This cover closes a servo's gear end and carries the outer ends of its shafts. Mm from the output axis: y up, z forward.
- Middle case: seam z 4.7; outline 20 x 40, y -30 to 10, R2 edges; lips R8.87, 0.8 high, round y 0 and -20; M2 screws at (±7.5, 7.5), (±7.5, -27.5), tips z 9.5.
- Output: wheel Ø17.2 to z 17; open bearing 6 x 13 x 3.5 from z 17.2, 490 N.
- Shaft at y -10.8: wheels Ø16.5 to z 12.2, pinion Ø6 to z 17, bush Ø4.2 x 2.3 from z 17.2, 380 N.
- Gear at y -20.6: Ø16, its shim stops at z 12.7; pin Ø1.5 to z 14.6.
- Bracket: lies on z 20; M2 screws (±7, -20), tips z 17.
- Horn: turns in front of z 21.8.

Used in dry rooms. We build 3,000 a year.

The loaded seats must line up with those in the case, so bearing, bush and pin seats are milled in one set-up with the gear room, in 6061-T6.

The room is R8.9, which leaves side walls of 1.1. It goes on to z 17.2 only over the output wheel and, as an R3.4 slot, over the pinion. Below them the metal stays solid from z 12.7 and takes the pin hole and the bracket's threads. The pin hole is reamed to a finished size of at least 1.51, which is 0.01 over the pin's nominal size, and is 0.4 deeper than it needs. An m6 pin can measure 1.508, which the hole clears by at least 0.002. Whether the cover then slips on over pin and shafts together is to be tried.

The end wall is 2.8 thick at the bearing, which is 3.5 wide. A nose, Ø15.4 and 1.3 high, houses the rest and still clears the horn by 0.5. It closes in to a 6.3 hole, which shields the open bearing.

The case threads are 5.6 deep for 4.8 of screw.

The model, in CadQuery:

```python
"""Front cover."""

import math
import cadquery as cq

CASE_W, CASE_H, CASE_L = 20, 40, 40
CASE_R = 2  # long edges
AXIS_DROP = 10  # output axis below the top of the case
CASE_Y = AXIS_DROP - CASE_H / 2  # middle of the outline
FACE_Z = CASE_L / 2
DECK_Z = 4.7  # front seam and top of the gear deck
EDGE = 0.3  # chamfer of outer edges and lead-in of seats
SMALL_EDGE = 0.15  # lead-in of the bush's seat
ROOM_R = 8.9  # half the width of the gear room
CORNER_IN = 2.5  # case screws from the sides
CORNERS = [(x * (CASE_W / 2 - CORNER_IN), CASE_Y + y * (CASE_H / 2 - CORNER_IN)) for x in (-1, 1) for y in (-1, 1)]
CASE_TAP_DEPTH = 5.6
PITCH = {1.6: 0.35, 2: 0.4, 3: 0.5}
TAP_RUN = 0.8  # core hole below a blind thread
OUTPUT_MODULE = 0.4
PINION_3_TEETH, OUTPUT_WHEEL_TEETH = 12, 42
MIDDLE_Y = -OUTPUT_MODULE * (OUTPUT_WHEEL_TEETH + PINION_3_TEETH) / 2
PIN_Y = MIDDLE_Y - 9.8  # the pin's distance from the shaft at MIDDLE_Y
AXIS, MIDDLE, PIN_AT = ([(0, y)] for y in (0, MIDDLE_Y, PIN_Y))
END_PLAY = 0.1
COVER_BUSH_D, COVER_BUSH_L = 4.2, 2.3
REAM_SHORT, REAM_STOCK = 0.5, 0.1  # the foot of each bush's seat stays unreamed, and the bush's pilot stands free in it
GEAR_3_Z = 9.7
PINION_3_L = 7.3
HIGH_ROOF_Z = GEAR_3_Z + PINION_3_L + 2 * END_PLAY
PINION_3_ROOM_R = 3.4
PIN_D = 1.5
PIN_L = 8
PIN_Z = 6.6
PIN_HEADROOM = 0.4  # over a pin of nominal length; the hole's floor keeps the pin from working out of the middle case
COVER_PLAY = 0.01  # the least, over the pin's nominal size; an m6 pin can be 0.008 over
SHIM_T = 0.2
HOOD_Z = 8.1
GEAR_2_Z = HOOD_Z + SHIM_T
PINION_2_L = 4.1
LOW_ROOF_Z = GEAR_2_Z + PINION_2_L + SHIM_T + END_PLAY
PIN_END_Z = PIN_Z + PIN_L + PIN_HEADROOM
FRONT_BEARING_D, FRONT_BEARING_W = 13, 3.5
FRONT_BEARING_Z = HIGH_ROOF_Z
SEAT_PRESS = 0.01  # N7
FRONT_SEAT_D = FRONT_BEARING_D - SEAT_PRESS
FRONT_LIP_D = 11.4
SHIELD_D, SHIELD_GAP = 6.3, 0.1  # the cover shields the open front bearing, clear of its inner ring
NOSE_D, NOSE_H = 15.4, 1.3  # boss round the front bearing, behind the horn
BOLT_CIRCLE = 14  # of horns, legs and webs: the 25T disc horn's pattern
MOUNT_Y = -20  # the fixed legs' pattern below the axis
MOUNT_HOLES = [(s * BOLT_CIRCLE / 2, MOUNT_Y) for s in (-1, 1)]
MOUNT_TAP_DEPTH = 3.7


def turned(places, *points):
    """A half section, (diameter, z) point by point, revolved about z and set at each place."""
    solid = cq.Workplane("XZ").polyline([(d / 2, z) for d, z in points]).close().revolve(360, (0, 0), (0, 1)).val()
    return cq.Workplane("XY").pushPoints(places).eachpoint(lambda at: solid.moved(at))


def stadium(z, radius, top_y, bottom_y, height):
    return (
        cq.Workplane("XY", origin=(0, (top_y + bottom_y) / 2, z))
        .slot2D(top_y - bottom_y + 2 * radius, 2 * radius, 90)
        .extrude(height)
    )


def bore(places, d, mouth, end, lead=0.0):
    """Solids to cut flat-ended holes from level mouth up to level end, with a lead-in."""
    rim = [(d + 2 * lead, mouth), (d, mouth + lead)] if lead else [(d, mouth)]
    return turned(places, (0, mouth), *rim, (d, end), (0, end))


def tapped(places, d, mouth, depth):
    """Blind threads, depth signed along z, each with its core hole and drill point beyond."""
    way, core = math.copysign(1, depth), d - PITCH[d]
    end = mouth + depth + way * TAP_RUN
    return turned(
        places,
        (0, mouth),
        (d, mouth),
        (d, mouth + depth),
        (core, mouth + depth),
        (core, end),
        (0, end + way * 0.18 * core),
    )


cover = (
    cq.Workplane("XY", origin=(0, CASE_Y, DECK_Z))
    .rect(CASE_W, CASE_H)
    .extrude(FACE_Z - DECK_Z)
    .edges("|Z")
    .fillet(CASE_R)
    .faces(">Z")
    .edges()
    .chamfer(EDGE)
)
nose = cq.Workplane("XY", origin=(0, 0, FACE_Z)).circle(NOSE_D / 2).extrude(NOSE_H)
cover = cover.union(nose.faces(">Z").edges().chamfer(EDGE))

# gear room, deeper over the output wheel and its pinion
cover = (
    cover.cut(stadium(DECK_Z, ROOM_R, 0, 2 * CASE_Y, LOW_ROOF_Z - DECK_Z))
    .faces("<Z")
    .wires(cq.selectors.LengthNthSelector(0))
    .edges()
    .chamfer(EDGE)
    .cut(bore(AXIS, 2 * ROOM_R, LOW_ROOF_Z, HIGH_ROOF_Z))
    .cut(stadium(LOW_ROOF_Z, PINION_3_ROOM_R, 0, MIDDLE_Y, HIGH_ROOF_Z - LOW_ROOF_Z))
)

# seats of bearing, bush and pin
seat_end = FRONT_BEARING_Z + FRONT_BEARING_W
bush_floor = HIGH_ROOF_Z + COVER_BUSH_L
bush_foot = bush_floor - REAM_SHORT
cover = (
    cover.cut(bore(AXIS, FRONT_SEAT_D, FRONT_BEARING_Z, seat_end, EDGE))
    .cut(bore(AXIS, FRONT_LIP_D, seat_end, seat_end + SHIELD_GAP))
    .cut(bore(AXIS, SHIELD_D, seat_end, FACE_Z + NOSE_H))
    .cut(bore(MIDDLE, COVER_BUSH_D, HIGH_ROOF_Z, bush_foot, SMALL_EDGE))
    .cut(bore(MIDDLE, COVER_BUSH_D - REAM_STOCK, bush_foot, bush_floor))
    .cut(bore(PIN_AT, PIN_D + COVER_PLAY, LOW_ROOF_Z, PIN_END_Z, EDGE))
    .cut(tapped(CORNERS, 2, DECK_Z, CASE_TAP_DEPTH))
    .cut(tapped(MOUNT_HOLES, 2, FACE_Z, -MOUNT_TAP_DEPTH))
)

result = cover
```
